A 302 g toy robot rises on a ring-shaped foot, which turns it. Heights are in mm above the floor, radii from the foot's axis.

- Raised, the foot clears the floor by 2. A cam presses it down 5.
- It slides and turns on a fixed tube, radius 17.9 at 4.8 and 18.1 at 23.7.
- A turret disc of radius 16 turns inside it, from 2.4 to 3.7.
- The cam's underside is at 22.1. Its four equal lobes lie at radius 18.3 to 20.1.
- An acetal pinion, 12 teeth of module 0.8, stands 27.2 away, from 11 to 19. It pushes with up to 11.5 N.
- A lifting ring bears from below at 15, radius 20.3 to 23.2.
- The opening in the sole has radius 20.3.
- The toy, its centre of mass 13 behind the axis, must not tip by itself.
- Tooling opens straight. 200,000 a year.

The tube and the sole's opening leave a ring between radius 18.1 and 20.3, so the skirt is about 1.8 mm thick and 20 mm in radius, with 0.2 mm of play on the tube.

Four lugs rise to the cam at 22.1 mm, one for each lobe. The toy stands on them. Their square reaches 20 × cos 45° = 14 mm in any position, beyond the centre of mass at 13. Each lug has a rounded crest to ride the ramps.

The pinion's 12 teeth at 27.2 mm call for 56 here. They stand out from the skirt between 15 and 17.9 mm, and their flat underside rests on the lifting ring.

At the bottom a lip 1.5 mm thick turns inward to radius 16.6. It widens the tread and clears the turret disc by 0.6.

Moulded ABS is stiff enough and runs well against the acetal pinion. The gate is sunk 0.4 mm into the tread, off the floor.

The model, in build123d:

```python
"""Spin foot."""

import math
from build123d import *

def polar(centre, distance, angle):
    return centre[0] + distance * math.cos(math.radians(angle)), centre[1] + distance * math.sin(math.radians(angle))


WALL = 1.5  # the lip's thickness
DRAFT = 1
GATE_WELL, GATE_DEEP = 2.2, 0.4  # a dimple that keeps a gate's stub under a running face
FINE_M, COARSE_M = 0.5, 0.8
FOOT_TEETH = 56
FOOT_R, FOOT_Z, STROKE = 20, 2, 5
FOOT_TEETH_Z, FOOT_TOP, FOOT_TEETH_TOP = 15, 17, 17.9
GUIDE_R = 18.1
LOBES = 4
TURRET_R = 16


def slope(angle):
    return math.tan(math.radians(angle))


def pins(places, d, start, end, draft=DRAFT):
    """Round features, d across at start and narrowing toward end."""
    high = abs(end - start)
    planes = [Plane((*at, start), x_dir=(1, 0, 0), z_dir=(0, 0, end - start)) for at in places]
    return [Solid.make_cone(d / 2, d / 2 - high * slope(draft), high, plane) if draft else Solid.make_cylinder(d / 2, high, plane) for plane in planes]


def turned(profile, at=(0, 0), mode=Mode.ADD):
    """Revolves the (radius, z) profile about the upright through at."""
    with BuildSketch(Plane((*at, 0), x_dir=(1, 0, 0), z_dir=(0, -1, 0))) as section:
        Polygon(*profile, align=None)
    revolve(section.sketch, Axis((*at, 0), (0, 0, 1)), mode=mode)


def gate_well(at, z, way):
    """Sinks the dimple for a gate into the face at z, up (1) or down (-1)."""
    add(pins([at], GATE_WELL, z, z + way * GATE_DEEP, 15), mode=Mode.SUBTRACT)


def spur(module, count, thinner, crest, angle=0):
    """The outline of an involute gear, 20 degrees, with a tooth at angle; the last crest of each tooth, in modules, is rounded off."""
    pitch = module * count / 2
    base, root, tip = pitch * math.cos(math.radians(20)), pitch - 1.25 * module, pitch + module
    roll = lambda r: math.degrees(math.tan(turn := math.acos(min(base / r, 1))) - turn)
    half = lambda r: math.degrees((math.pi * module - 2 * thinner) / (4 * pitch)) + roll(pitch) - roll(r)
    low, high, edges = max(base, root), tip - crest * module, []
    for k in range(count):
        middle, step = angle + k * 360 / count, 360 / count
        point = lambda r, side: polar((0, 0), r, middle + side * half(r))
        for side in (-1, 1):
            edges.append(Edge.make_three_point_arc(point(low, side), point(0.55 * low + 0.45 * high, side), point(high, side)))
            if low > root:
                edges.append(Edge.make_line(point(root, side), point(low, side)))
        edges.append(Edge.make_three_point_arc(point(high, -1), point(tip, 0), point(high, 1)))
        edges.append(Edge.make_line(point(root, 1), polar((0, 0), root, middle + step - half(root))))
    face = Face(Wire(edges))
    return face if face.normal_at().Z > 0 else -face


def toothed(module, count, start, end):
    """A toothed disc from start to end. At module 1 the tips are rounded; at the finer modules the flanks run out to the tip."""
    thinner, crest = {1: (0.1, 0.1), COARSE_M: (0.1, 0), FINE_M: (0.05, 0)}[module]
    extrude(spur(module, count, thinner, crest).moved(Pos(0, 0, start)), end - start, dir=(0, 0, 1))


LUG_TOP = FOOT_TOP + STROKE + 0.1
FOOT_GATE = (GUIDE_R + 0.1, 0)

with BuildPart() as foot:
    toothed(COARSE_M, FOOT_TEETH, FOOT_TEETH_Z, FOOT_TEETH_TOP)
    add(pins([(0, 0)], 2 * FOOT_R + 1.1, FOOT_TEETH_TOP, FOOT_TOP), mode=Mode.SUBTRACT)
    turned([(0, FOOT_Z), (FOOT_R - 0.5, FOOT_Z), (FOOT_R - 0.2, FOOT_Z + 0.3), (FOOT_R, FOOT_TEETH_Z), (0, FOOT_TEETH_Z)])
    with BuildSketch(Plane.YZ.offset(FOOT_R / 2), mode=Mode.PRIVATE) as crest:  # a lug for each lobe of the cam, midway between two
        with BuildLine():
            Polyline((2.2, LUG_TOP - 0.6), (3.4, FOOT_TOP), (-3.4, FOOT_TOP), (-2.2, LUG_TOP - 0.6))
            ThreePointArc((-2.2, LUG_TOP - 0.6), (0, LUG_TOP), (2.2, LUG_TOP - 0.6))
        make_face()
    lug = Solid.extrude(crest.sketch.face(), (FOOT_R, 0, 0)) & pins([(0, 0)], 2 * FOOT_R, FOOT_TOP, LUG_TOP + 1)[0]
    with PolarLocations(0, LOBES, 180 / LOBES):
        add(lug)
    turned([(0, FOOT_Z), (TURRET_R + 0.6, FOOT_Z), (TURRET_R + 0.6, FOOT_Z + WALL), (GUIDE_R, FOOT_Z + WALL), (GUIDE_R + 0.2, LUG_TOP), (0, LUG_TOP)], mode=Mode.SUBTRACT)
    gate_well(FOOT_GATE, FOOT_Z, 1)

result = foot.part
```
